- Job: carry a drive wheel's shaft at the side of a suspension arm. Distances run outward from the arm's outer face.
- The arm is a 12 mm plate with a 70 mm bore. From its inner side a reducer's pilot fills 2.5 mm of that bore. The reducer has four M8 threads on an 85 mm circle, and the arm has clear holes to match.
- The shaft runs in two sealed 6205 bearings (25 × 52 × 15), at -1 to 14 and at 42 to 57, with loose spacer rings between them. A 31 mm collar on the shaft follows from 57.
- The wheel's hub turns close by: its web starts at 64, inside a hollow 126 mm across.
- Load: 900 N across the shaft, 77 mm out, from any side.
- The shaft must run true to the reducer's bore.
- 600 a year; dust and floor dirt.

Shaft and reducer must share one axis, so the housing centres in the same bore as the reducer. Its spigot is 69.96 mm across and 8 mm long, which leaves 1.5 mm to the reducer's pilot.

It is turned from C45 bar. Spigot, flange face and both bearing seats are cut in one chucking, so they run true to each other. For that the 51.99 mm bore goes straight in from the spigot's end. A 3 mm lip, open to 46 mm, stops the outer bearing and clears the collar. A groove for a 52 mm circlip holds the inner one.

The outer bearing takes 900 × 70.5 / 43 = 1.5 kN. The barrel is 66 mm across with a 7 mm wall and barely feels it. It ends at 60, 4 mm before the hub's web.

The flange is 105 mm across and 10 mm thick, with four 9 mm holes. M8 socket heads clear the barrel by 3 mm.

CAD program (FreeCAD, mm):

```python
"""Bearing housing. z runs outward along the shaft; the arm's outer face, from which the brief measures, lies at z = 104."""

import math
import FreeCAD as App
import Part
from FreeCAD import Vector

CLEAR = {3: 3.4, 4: 4.5, 5: 5.5, 6: 6.6, 8: 9, 10: 11}


def circle(d, count, start=45):
    """Points on a pitch circle."""
    return [(d / 2 * math.cos(a), d / 2 * math.sin(a)) for a in (math.radians(start + 360 * k / count) for k in range(count))]


REDUCER_Y = 48.5
REDUCER_W = 87
REDUCER_PILOT = 70
REDUCER_PCD = 85
ARM_Y, ARM_T = REDUCER_Y + REDUCER_W / 2, 12
HOUSING_Y, HOUSING_FLANGE, HOUSING_D, HOUSING_END = 96, (105, 10), 66, 164
BEARING_D, BEARING_W, BEARINGS_Y = 52, 15, (103, 146)  # 6205
BEARING_SEAT = BEARING_D - 0.01  # K7


def turned(corners):
    """The half section (radius, z) of a round piece."""
    points = [Vector(r, 0, z) for r, z in corners]
    return Part.Face(Part.makePolygon(points + points[:1]))


BORE_CLIP = (55, 2.15)
LIP_D, FLANGE_Y, BEARING_END = 46, ARM_Y + ARM_T, BEARINGS_Y[1] + BEARING_W
SPIGOT_R, FLANGE_R, FLANGE_FACE = (REDUCER_PILOT - 0.04) / 2, HOUSING_FLANGE[0] / 2, FLANGE_Y + HOUSING_FLANGE[1]
HOUSING_SPIGOT = [(SPIGOT_R - 1, HOUSING_Y), (SPIGOT_R, HOUSING_Y + 1), (SPIGOT_R, FLANGE_Y), (FLANGE_R, FLANGE_Y)]
HOUSING_BARREL = [(HOUSING_D / 2 - 1, HOUSING_END), (HOUSING_D / 2, HOUSING_END - 1), (HOUSING_D / 2, FLANGE_FACE), (FLANGE_R - 1, FLANGE_FACE), (FLANGE_R, FLANGE_FACE - 1)]
HOUSING_BORE = [(BEARING_SEAT / 2 + 0.8, HOUSING_Y), (BEARING_SEAT / 2, HOUSING_Y + 0.8), (BEARING_SEAT / 2, BEARING_END), (LIP_D / 2, BEARING_END), (LIP_D / 2, HOUSING_END)]

section = turned([*HOUSING_SPIGOT, *HOUSING_BARREL[::-1], *HOUSING_BORE[::-1]])
housing = section.revolve(Vector(0, 0, 0), Vector(0, 0, 1), 360)
housing = housing.cut(Part.makeCylinder(BORE_CLIP[0] / 2, BORE_CLIP[1], Vector(0, 0, BEARINGS_Y[0] - BORE_CLIP[1])))
for x, y in circle(REDUCER_PCD, 4):
    housing = housing.cut(Part.makeCylinder(CLEAR[8] / 2, HOUSING_FLANGE[1] + 2, Vector(x, y, FLANGE_Y - 1)))

result = housing
Part.show(result)
```
